- The job: close the top of a hand primer's chamber, let air and then water out where the operator sees it, and carry the post on which the lever pivots.
- Datum: the joint with the lower housing, on the pump's axis; heights go up.
- Joint: four 1/4-20 bolts on a 162 mm circle, at 45° to the lever's plane; a 4 mm rubber bead on a 138.5 mm circle, squeezed 20%, half of it here.
- A rubber wall, 127 mm outside at the joint, rolls up the inside. The rim of the 106 mm plunger must be stopped at 65 mm.
- An 8.5 mm rod leaves through the top. At its lowest its pin is 15 mm off the axis, towards the post, at 136 mm, and its foot is on the axis at -43.5 mm. The lever's nose then comes down to 119 mm.
- Post: 1/2-13 thread, 80 mm off the axis, its end at 50.5 mm, adjustable by a few millimetres, with a locknut. It pulls with 2,200 N.
- Outdoors, wet; 1,000 a year.

The outlet needs no seal, so the top is a plain open neck. Its 39 mm bore clears the leaning rod by 2.3 mm, and it ends at 112 mm, below the lever's nose.

I choose aluminium A356, sand cast, with 2° of draft and a bowl wall of about 5.5 mm. The flange is then milled for the land and the bead's groove, and drilled.

The post's pull goes into a solid lug, 72 mm wide and 71 mm high, that runs down to the flange. Its thread is 26 mm deep in a 32 mm hole. The post engages about 21 mm, which leaves nearly 5 mm to screw it further in.

Two 12 mm ledges inside, square to the lever's plane, meet the plunger's rim and end the stroke. The rubber never has to stop the handle.

CAD program (CadQuery, mm):

```python
"""Upper housing. z = 0 is the flange's face, 0.8 mm above the joint, to which the land reaches down."""

from math import asin, atan2, cos, degrees, hypot, radians, sin, sqrt, tan
import cadquery as cq

UNC_1_2 = (12.7, 25.4 / 13)
FLANGE_GAP = 1.6
LAND_D, LAND_BORE, LAND_H = 171, 146, FLANGE_GAP / 2  # two lands meet under the bolts, and set the bead's squeeze to 20%
FLANGE_D, FLANGE_T = 175, 6
BOLT_CIRCLE, BOLT_HOLE, BOLTS, BOLT_START = 162, 6.75, 4, 45
DRAFT = 2
CAST_R = 2
BLEND_R = 3
BOWL_R, SHOULDER_H, CROWN_R, CROWN_H = 69.5, 64, 52.5, 81
BORE_R, ROOM_SHOULDER_H, ROOM_FLOOR_R, ROOM_H, BORE_EDGE_R = 64, 61.5, 51, 74, 1.5
RIB_D, RIB_OUT, RIB_H = 11, 2.5, 66.5
LUG_X, LUG_H, LUG_R = 96, 71, 3
LUG_W = 72  # width of the lugs
NECK_D, NECK_H = 48, 111
NECK_BORE = 39
GROOVE_W, GROOVE_DEPTH = 5, 0.8
STOP_W, STOP_Y = 12, 44  # two ledges in each bowl meet a plate's rim, however it is turned, and end the stroke
POST_X, POST_THREAD_DEPTH, POST_HOLE_DEPTH = 80, 26, 32
BEAD_CIRCLE = 138.5
FLOOR_Z = 10
FLOOR_T = 3.2
PLATE_H = 22
FULCRUM_Z, HANDLE_ANGLE = 194.5, 39.5
SWING_DOWN = 21
LEVER_TOP = 23.5
NOSE_R = 16.5
ARM_R = 84.5
ARM_X = 18
ARM_END = 167.5
ARM_Y = LEVER_TOP - NOSE_R - ARM_R
NOSE = (ARM_X + ARM_R * cos(radians(ARM_END)), ARM_Y + ARM_R * sin(radians(ARM_END)))


def nose_pin(swing):
    """x and z of the rod's pin, from the middle of the flange joint, with the handle pressed down by swing."""
    angle = atan2(NOSE[1], NOSE[0]) - radians(HANDLE_ANGLE + swing)
    return POST_X + hypot(*NOSE) * cos(angle), FULCRUM_Z + hypot(*NOSE) * sin(angle)


NOSE_X, NOSE_Z = nose_pin(0)
ROD_L = hypot(NOSE_X, NOSE_Z - FLOOR_Z)  # from the eye to the middle of the diaphragm's floor
ROD_LEAN = degrees(asin(NOSE_X / ROD_L))
RIM_Z = FLOOR_T / 2 + PLATE_H


def stop_height(swing, side):
    """How far from its flange face a stop ledge ends, to meet the upper (1) or lower (-1) plate at that swing."""
    x, z = nose_pin(swing)
    tilt = asin(x / ROD_L) - radians(ROD_LEAN)
    floor = z - sqrt(ROD_L**2 - x**2)
    return side * floor + RIM_Z / cos(tilt) + STOP_W / 2 * abs(tan(tilt)) - FLANGE_GAP / 2


def lean(height):
    return height * tan(radians(DRAFT))


def seams(body, *parts):
    """The edges of body where its parts meet, which no part has by itself."""
    old = cq.Compound.makeCompound([edge for part in parts for edge in part.edges().vals()])

    def is_new(edge):
        points = [edge.positionAt(t) for t in (0.3, 0.6)]
        return any(cq.Vertex.makeVertex(*p.toTuple()).distance(old) > 0.001 for p in points)

    return body.edges().filter(is_new)


def drilled(d, depth):
    """A blind hole from z = 0 down, with the drill's point."""
    return (
        cq.Workplane("XZ")
        .polyline([(0, 0), (0, -depth - 0.3 * d), (d / 2, -depth), (d / 2, 0)])
        .close()
        .revolve(360, (0, 0, 0), (0, 1, 0))
    )


def tapped(thread, length, depth):
    return drilled(tap_drill(thread), depth).union(cq.Workplane().circle(thread[0] / 2).extrude(-length))


def tap_drill(thread):
    return round((thread[0] - thread[1]) * 20) / 20


def bowl(neck_h, stop_h):
    """What both housings share as cast: bowl, solid neck, ribs, lug, flange and stop ledges."""
    rib = (
        cq.Workplane()
        .center(BOWL_R + RIB_OUT - RIB_D / 2, 0)
        .circle(RIB_D / 2)
        .workplane(offset=RIB_H)
        .center(-lean(RIB_H), 0)
        .circle(RIB_D / 2)
        .loft()
        .faces(">Z")
        .edges()
        .fillet(CAST_R)
    )
    ribs = cq.Workplane().newObject(
        [rib.rotate((0, 0, 0), (0, 0, 1), BOLT_START + i * 360 / BOLTS).val() for i in range(BOLTS)]
    )

    lug_outline = cq.Sketch().rect(LUG_X / 2, LUG_W).vertices().fillet(LUG_R + lean(LUG_H))
    lug = (
        cq.Workplane(origin=(LUG_X * 3 / 4, 0, 0))
        .placeSketch(lug_outline)
        .extrude(LUG_H, taper=DRAFT)
        .faces(">Z")
        .edges()
        .fillet(CAST_R)
    )

    inside = (
        cq.Sketch()
        .polygon([(0, 0), (BORE_R, 0), (BORE_R - lean(ROOM_SHOULDER_H), ROOM_SHOULDER_H),
                  (ROOM_FLOOR_R, ROOM_H), (0, ROOM_H), (0, 0)])
        .vertices("not (<X or <Y)")
        .fillet(2 * BLEND_R)
        .reset()
    )
    cavity = cq.Workplane("XZ").placeSketch(inside).revolve(360, (0, 0, 0), (0, 1, 0))
    stop_outline = cq.Sketch().rect(STOP_W, BORE_R / 2).vertices().fillet(BLEND_R)
    stop = (
        cq.Workplane(origin=(0, STOP_Y + BORE_R / 4, stop_h))
        .placeSketch(stop_outline)
        .extrude(ROOM_H, taper=-DRAFT)
    )
    stops = stop.union(stop.rotate((0, 0, 0), (0, 0, 1), 180))
    room = seams(cavity.cut(stops), cavity, stops).fillet(CAST_R)

    outside = (
        cq.Sketch()
        .polygon([(0, 0), (BOWL_R, 0), (BOWL_R - lean(SHOULDER_H), SHOULDER_H), (CROWN_R, CROWN_H), (NECK_D / 2, CROWN_H),
                  (NECK_D / 2 - lean(neck_h - CROWN_H), neck_h), (0, neck_h), (0, 0)])
        .vertices("(>Y or >>Y[-2]) and (not <X)")
        .fillet(CAST_R)
        .reset()
        .vertices(">>X[-2]")
        .fillet(CAST_R / 2)
        .reset()
    )
    shell = cq.Workplane("XZ").placeSketch(outside).revolve(360, (0, 0, 0), (0, 1, 0))
    ribbed = seams(shell.union(ribs), shell, ribs).filter(lambda e: e.Center().z > 1).fillet(BLEND_R)
    lugged = seams(ribbed.union(lug), ribbed, lug).filter(lambda e: e.Center().z > 1).fillet(BLEND_R)
    flange = cq.Workplane().circle(FLANGE_D / 2).extrude(FLANGE_T, taper=DRAFT)
    body = (
        seams(lugged.union(flange), lugged, flange)
        .filter(lambda e: abs(e.Center().z - FLANGE_T) < 0.01)
        .fillet(CAST_R)
    )
    return body.cut(room)


def with_flange_machined(casting):
    """Adds the round edge that the diaphragm rolls over, the land, the bead's groove and the bolt holes."""
    land = cq.Workplane().circle(LAND_D / 2).circle(LAND_BORE / 2).extrude(-LAND_H)
    groove = (
        cq.Workplane()
        .circle((BEAD_CIRCLE + GROOVE_W) / 2)
        .circle((BEAD_CIRCLE - GROOVE_W) / 2)
        .extrude(GROOVE_DEPTH)
    )
    bolt_holes = (
        cq.Workplane()
        .polarArray(BOLT_CIRCLE / 2, BOLT_START, 360, BOLTS)
        .circle(BOLT_HOLE / 2)
        .extrude(2 * FLANGE_T, both=True)
    )
    return (
        casting.faces("<Z")
        .edges("%CIRCLE")
        .filter(lambda e: abs(e.radius() - BORE_R) < 0.01)
        .fillet(BORE_EDGE_R)
        .union(land)
        .cut(groove)
        .cut(bolt_holes)
    )


def upper_casting():
    neck_bore = (
        cq.Workplane(origin=(0, 0, ROOM_H))
        .circle(NECK_BORE / 2 + lean(NECK_H - ROOM_H))
        .extrude(NECK_H - ROOM_H, taper=DRAFT)
    )
    return bowl(NECK_H, stop_height(SWING_DOWN, 1)).cut(neck_bore)


post_hole = tapped(UNC_1_2, POST_THREAD_DEPTH, POST_HOLE_DEPTH).translate((POST_X, 0, LUG_H))
result = with_flange_machined(upper_casting()).cut(post_hole)
```
